A painted steel case stands upside down on its cap and is filled with runny epoxy to a depth of 103 mm, which presses on the bottom with about 2 kPa. This part keeps the epoxy from leaking out at the joint of walls and cap until it has cured. Measured from the cap's inner face, the walls begin 1.2 mm up, all round an inside of 118.6 x 102.9 mm, and the cap's corners have 0.7 mm slits, which open to 2.4 mm square at the bends. Beside the rear panel, two flanges 1.2 mm thick narrow the room. A bracket is already welded to that panel: its two legs cross the seam 6 mm above the cap, and from 8 mm off the panel they come to 0.4 mm above the cap. A core lowered in later comes to 5 mm above the cap. The seal must stick to paint and stay for good; 4,000 cases a year are filled.

The joint has a gap, laps and slits at the corners, so a cut gasket would need a complicated shape and something to press it down. A bead of polyurethane laid in the corner fits itself to all of that and sticks to the paint. It has to be a non-slump grade, or it would flow off the wall before it cures.

I make the bead 4 mm high and 4 mm wide, a little narrower beside the rear flanges. The lowest 1.2 mm closes off the gap under the wall, and the other 2.8 mm grips the wall above it, which is ample for 2 kPa. The core still passes 1 mm above the bead. The bracket's legs cross 2 mm above it; the nozzle lays the bead up to each leg from both sides, so that it joins underneath.

CAD program (CadQuery, mm):

```python
"""Seam seal. A bead all round the joint of walls and cap, which shuts the cap's corners and laps off from the pour; drawn square

Drawn with the cap on top, not upside down as for the pour: the cap's inner face is at z = 156 and the bead
reaches 4 mm down from it. The case hangs on a wall at y = 0.
"""

import cadquery as cq

DEPTH = 119.1
HEIGHT = 157.2
T, BEND_R = 1.2, 1.2  # sheet and its inside radius
SLIP_PLAY = 0.4
BODY_W = 121
BACK_Y = 12.2  # air gap behind the back panel
BACK_LAP = 14  # weld flange
SIDE_X = BODY_W / 2 - T  # inner face of a side
FRONT_Y = DEPTH - T - SLIP_PLAY
CEILING = HEIGHT - T
BRACKET_Y = BACK_Y + T
BEAD = 4


def case_room():
    """The room inside the walls, as high as the bead, with the steps of the back panel's flanges."""
    step_y = BRACKET_Y + BACK_LAP - T
    return (
        cq.Workplane("XY", origin=(0, 0, CEILING))
        .polyline([
            (-(SIDE_X - T), BRACKET_Y),
            (SIDE_X - T, BRACKET_Y),
            (SIDE_X - T, step_y),
            (SIDE_X, step_y),
            (SIDE_X, FRONT_Y - T),
            (-SIDE_X, FRONT_Y - T),
            (-SIDE_X, step_y),
            (-(SIDE_X - T), step_y),
        ])
        .close()
        .extrude(-BEAD)
        .edges("|Z and (<Y or >Y)")
        .fillet(BEND_R)
    )


seal = case_room().cut(
    cq.Workplane("XY", origin=(0, (BRACKET_Y + FRONT_Y - T) / 2, CEILING))
    .rect(2 * (SIDE_X - BEAD), FRONT_Y - T - BRACKET_Y - 2 * BEAD)
    .extrude(-BEAD)
)

result = seal
```
